- A removable top for the sensor head of a UV disinfection robot; lamps are put in from above when it is off.
- It drops into a welded hexagonal wall, 331 mm across flats inside, whose corners have an inside radius of 3 mm.
- Six brackets support it from below, one at the middle of each face, 1.5 mm under the rim. Their M4 threads are 149.5 mm from the head's axis.
- The wall and brackets vary by a few tenths of a millimetre from head to head.
- The wall's rear face has a notch in its rim, 20 mm wide and 14 mm deep, centred 70 mm to the robot's left of the middle. A finger lifts the top there once its screws are out.
- The top should finish level with the rim, so that it wipes clean.
- It carries only its own weight and a cleaning hand. 200 a year.

The rim fixes the thickness: 1.5 mm sheet on the brackets finishes level with it. The lid is a flat laser-cut hexagon in 5052, coated. No folds are needed, because the six brackets hold it all round.

It measures 330 mm across flats, so the gap is 0.5 mm on each side. That covers the spread of a welded wall and the coating. Its corners have a 3 mm radius to follow the wall's folds.

The six holes are 5.5 mm for M4 screws. They allow 0.75 mm of shift each way, more than the gap round the edge, so the wall places the lid and the screws only hold it down. A tighter hole could miss one of six threads whose brackets are screwed in separately.

The model, in CadQuery:

```python
"""Head lid."""

import math
import cadquery as cq

HOLE_PLAY = 1.5  # oversize of the holes in pieces that are screwed to a weldment
SHELL_T = 1.5
SHELL_R = 3
HEAD_AF = 334
WINDOWS = 6
BEZEL_AT = 162
LID_SCREW_D = 4


def prism_plate(across_flats, sides):
    """The outline of a plate that goes into a prism of folded sheet, with 0.2 of play a side; across_flats is the prism's outside size.
    The lid asks for 0.6 less, which makes its play 0.5 a side."""
    corner_r = (across_flats / 2 - SHELL_T - 0.2) / math.cos(math.pi / sides)
    return cq.Sketch().regularPolygon(corner_r, sides, 180 / sides - 180).vertices().fillet(SHELL_R)


lid = (
    cq.Workplane("XY")
    .placeSketch(prism_plate(HEAD_AF - 0.6, WINDOWS))
    .extrude(SHELL_T)
)
screw_holes = (
    cq.Workplane("XY")
    .polarArray(BEZEL_AT - 12.5, -90, 360, WINDOWS)
    .circle((LID_SCREW_D + HOLE_PLAY) / 2)
    .extrude(SHELL_T + 1, both=True)
)
lid = lid.cut(screw_holes)

result = lid
```
